Two cheeks and the bar between them turn on one pin, the tilt hinge of a 1,200 kg vacuum lifter. Along the pin from the first cheek's outer face, the cheeks fill 0 to 20 mm and 107 to 117 mm, and two bronze bushes fill 20.5 to 48.5 and 78.5 to 106.5 mm, all bored 30 mm. The worst load is 40 kN, nearly all on the bush by the first cheek, and the pin must stand twice that; fixing it must leave at least half of the bushes' 1 mm end play, it must come out for service, and there is room for 25 mm outside the first cheek and 40 mm outside the second. Grease and wet dust surround it, and the yearly need is 200.

Bending chooses the steel. With 40 kN on the first bush, 24.5 mm from the middle of its cheek, the cheek carries 30.4 kN and the moment is 745 N m. A 30 mm pin then sees 283 MPa, and 566 at twice the load. Plain structural steel would yield, so I use tempered 42CrMo4.

It is turned from 36 mm hexagon bar, which leaves an 18 mm head for a spanner. The shank is 29.94 mm, to slide in and turn freely.

The far end steps down to M20 for a washer and locknut. The shank is 116.6 mm long, 0.4 mm shorter than the cheeks' span. A tightened nut can thus draw the cheeks in by only 0.4 mm before the washer meets the shoulder, and 0.6 mm of end play remains. A relief groove ends the thread, and zinc keeps rust off.

The part in CadQuery (millimetres):

```python
"""Tilt pin. Z = 0 is the face of the head."""

import math

import cadquery as cq

PIVOT, PIVOT_PLAY = 30, 0.06
CHEEK_X = 43.5
CHEEK_T = 20
HORN_T = 10
PIN_HEAD_AF, PIN_HEAD_H, PIN_SHANK, PIN_THREAD, PIN_THREAD_L = 36, 18, 2 * CHEEK_X + CHEEK_T + HORN_T - 0.4, 20, 30


def hexagon(af, z0, z1):
    return cq.Workplane("XY", origin=(0, 0, z0)).polygon(6, af / math.cos(math.pi / 6)).extrude(z1 - z0)


def turned(outline):
    """Revolves an outline of (diameter, z) about Z."""
    return cq.Workplane("XZ").polyline([(d / 2, z) for d, z in outline]).close().revolve(360, (0, 0), (0, 1))


RELIEF_W = 3.15

shank, end, corner = PIVOT - PIVOT_PLAY, PIN_SHANK + PIN_THREAD_L, PIN_HEAD_AF * 1.2
pin = hexagon(PIN_HEAD_AF, -PIN_HEAD_H, end).intersect(
    turned([(0, -PIN_HEAD_H), (corner - 8, -PIN_HEAD_H), (corner, -PIN_HEAD_H + 4), (corner, 0), (shank, 0), (shank, PIN_SHANK - 1), (shank - 2, PIN_SHANK),
            (PIN_THREAD - 3.6, PIN_SHANK), (PIN_THREAD - 3.6, PIN_SHANK + RELIEF_W), (PIN_THREAD, PIN_SHANK + RELIEF_W), (PIN_THREAD, end - 2),
            (PIN_THREAD - 4, end), (0, end)])
)

result = pin
```
